We need the middle gear of a toy's reduction drive, 50,000 a year. Heights are from the gearbox floor.

It turns on a fixed upright steel pin of 2 mm, between a boss at 1.8 mm and another at 11.7 mm. An acetal worm drives it: single start, module 0.5, pitch diameter 5 mm, its axis level at a height of 9 mm and 8.5 mm from the pin. The gear must turn once for 24 turns of the worm.

It drives an acetal gear of 36 teeth, module 0.5, 20°, profile shift -0.3, which lies between 1.8 and 5.6 mm on an upright axis 12 mm away. Above that gear a shaft of 5 mm radius turns on the same axis.

Speed is 150 rpm. The worst load comes when a child forces the mechanism: a clutch then slips at 90 mN·m on the 36-tooth gear, which is 10 N at its teeth.

The worm calls for 24 teeth, and the 12 mm centre distance leaves 12 for the pinion. At 20° a pinion of 12 teeth is undercut unless it is shifted by (17 - 12)/17 = 0.29, so I use +0.3. That also cancels the mating gear's -0.3 and keeps the centres at 12 mm.

The pinion runs from 1.8 to 7.8 mm and the wheel from 7.8 to 10.2, centred on the worm. The wheel's tips reach 6.5 mm, which clears the neighbouring shaft. A small hub fills the height to 11.5 and leaves 0.2 mm of end play.

At 10 N over 3.8 mm of face, the pinion's root sees about 10/(0.5 × 3.8 × 0.3) = 18 MPa, which PA6 bears. PA6 also runs dry against both acetal partners. The bore is 2.15 mm, with 1.4 mm of wall under the pinion's roots. It is injection moulded with all teeth in one mould half, and gated on the wheel's upper face, between the hub and the teeth. On the hub's end, the gate's stub could take up the 0.2 mm of end play and rub on the boss.

CAD program (CadQuery, mm):

```python
"""Compound gear."""

from math import acos, cos, degrees, pi, radians, sin, sqrt, tan
import cadquery as cq

STEEL_PLAY = 0.15
LEAD_IN = 0.3
MODULE, PRESSURE_ANGLE, BACKLASH, SHIFT = 0.5, 20, 0.1, 0.3
WHEEL_TEETH, PINION_TEETH = 24, 12
MOTOR_Z = 9  # middle of its front face
GEAR_PIN_D = 2
PINION_Z = 1.8
WHEEL_FACE = 2.4
WHEEL_HUB_TOP = 11.5


def polar(radius, angle):
    return radius * cos(radians(angle)), radius * sin(radians(angle))


def gear_outline(teeth, z, shift=0):
    """Involute teeth at height z; the first points along x."""
    pitch = MODULE * teeth / 2
    base, root, tip = pitch * cos(radians(PRESSURE_ANGLE)), pitch - MODULE * (1.25 - shift), pitch + MODULE * (1 + shift)
    involute = lambda r: sqrt(r * r / base**2 - 1) - acos(base / r)
    half = (MODULE * (pi / 2 + 2 * shift * tan(radians(PRESSURE_ANGLE))) - BACKLASH / 2) / (2 * pitch) + involute(pitch)
    flank = [(r, degrees(half - involute(r))) for r in (base + (tip - base) * (k / 4) ** 1.5 for k in range(5))]
    foot, crest = flank[0][1], flank[-1][1]
    outline = cq.Workplane("XY", origin=(0, 0, z)).moveTo(*polar(base, -foot))
    for k in range(teeth):
        a, b = 360 * k / teeth, 360 * (k + 1) / teeth
        outline = (
            outline.spline([polar(r, a - t) for r, t in flank[1:]], includeCurrent=True)
            .lineTo(*polar(tip, a + crest))
            .spline([polar(r, a + t) for r, t in flank[-2::-1]], includeCurrent=True)
            .lineTo(*polar(root, a + foot))
            .lineTo(*polar(root, b - foot))
            .lineTo(*polar(base, b - foot))
        )
    return outline.close()


wheel = MOTOR_Z - WHEEL_FACE / 2
hub_z = wheel + WHEEL_FACE
bore_d = GEAR_PIN_D + STEEL_PLAY

hub = cq.Workplane("XY", origin=(0, 0, hub_z)).circle((GEAR_PIN_D + 2.4) / 2).extrude(WHEEL_HUB_TOP - hub_z)

result = (
    gear_outline(PINION_TEETH, PINION_Z, SHIFT)
    .extrude(wheel - PINION_Z)
    .union(gear_outline(WHEEL_TEETH, wheel).extrude(WHEEL_FACE))
    .union(hub)
    .faces("<Z")
    .workplane(origin=(0, 0, PINION_Z))
    .cskHole(bore_d, bore_d + 2 * LEAD_IN, 90)
)
```
